In an optical encoder, a lamp has to shine through a turning glass disc onto a sensor. This part holds the lamp. Heights are from the circuit board's face, positions from the shaft's axis.

- Two M3 screws, 36 mm below the axis and 11 mm to each side, fix it on the board
- Sensor centre 23 mm below the axis
- Disc 58 mm across, at height 3.9 to 4.9; it can shift 0.35 mm toward the board when warm
- The disc's hub is 16 mm across above the disc
- Lamp: infrared, 850 nm; body 7.9 mm across, flange 9.2 mm across and 1 thick, 6.5 long in all; glued in, beam square to the board
- The surrounding housing is 97 mm across inside
- Stray light must not reach the sensor; up to 100 °C
- 2,000 a year

The lamp must reach over the disc's edge from outside, so the part is a foot with a nose. I mill it from 6061 and anodise it black, so that it doesn't scatter light. The black must be electrolytic, from tin salts: the usual organic dyes look black but reflect much of the lamp's infrared. At this number a mould for something that must stay square when hot isn't worth its price.

The foot is 31 x 9 mm and 12 high, with 3.2 mm holes for the screws. It stands square on the board and stays within a 43 mm radius, clear of the housing. The nose is 11 mm wide and ends in a half circle round the lamp. It is cut away up to height 6, which leaves it 6 mm thick and 1.1 mm above the disc. The disc moves away from it when warm. The cut stops 2 mm outside the disc's edge.

An 8 mm hole at 23 mm takes the lamp over most of its length, which keeps the beam square. The lamp's flange rests on the top face, and its tip ends at 6.5 mm, inside the hole.

CAD program (build123d, mm):

```python
"""Lamp holder."""

from build123d import *

BOARD_SCREW_HOLE = 3.2
HEAD_SCREWS = [(-11, -36), (11, -36)]
TRACK_R = 23
HEAD_W, HEAD_FOOT, HEAD_NOSE_W, HEAD_REACH, HEAD_GAP, HEAD_H, HEAD_STEP = 30, 9, 11, 18, 6, 12, 0.5
HEAD_Y, LAMP_HOLE = HEAD_SCREWS[0][1], 8


def head_outline():
    with BuildSketch() as plan:
        with Locations((0, HEAD_Y)):
            SlotOverall(HEAD_W + 1, HEAD_FOOT)
        with Locations((0, HEAD_Y)):
            Rectangle(HEAD_NOSE_W, -TRACK_R - HEAD_Y, align=(Align.CENTER, Align.MIN))
        with Locations((0, -TRACK_R)):
            Circle(HEAD_NOSE_W / 2)
        fillet([v for v in plan.vertices() if abs(abs(v.X) - HEAD_NOSE_W / 2) < 0.01 and v.Y < -TRACK_R - 1], 3.5)
    return plan.sketch


with BuildPart() as holder:
    extrude(head_outline(), amount=HEAD_H)
    with Locations((0, HEAD_Y + HEAD_FOOT / 2 + HEAD_STEP, 0)):
        Box(HEAD_W, HEAD_REACH, HEAD_GAP, align=(Align.CENTER, Align.MIN, Align.MIN), mode=Mode.SUBTRACT)
    with Locations(*HEAD_SCREWS):
        Hole(BOARD_SCREW_HOLE / 2)
    with Locations((0, -TRACK_R)):
        Hole(LAMP_HOLE / 2)

result = holder.part
```
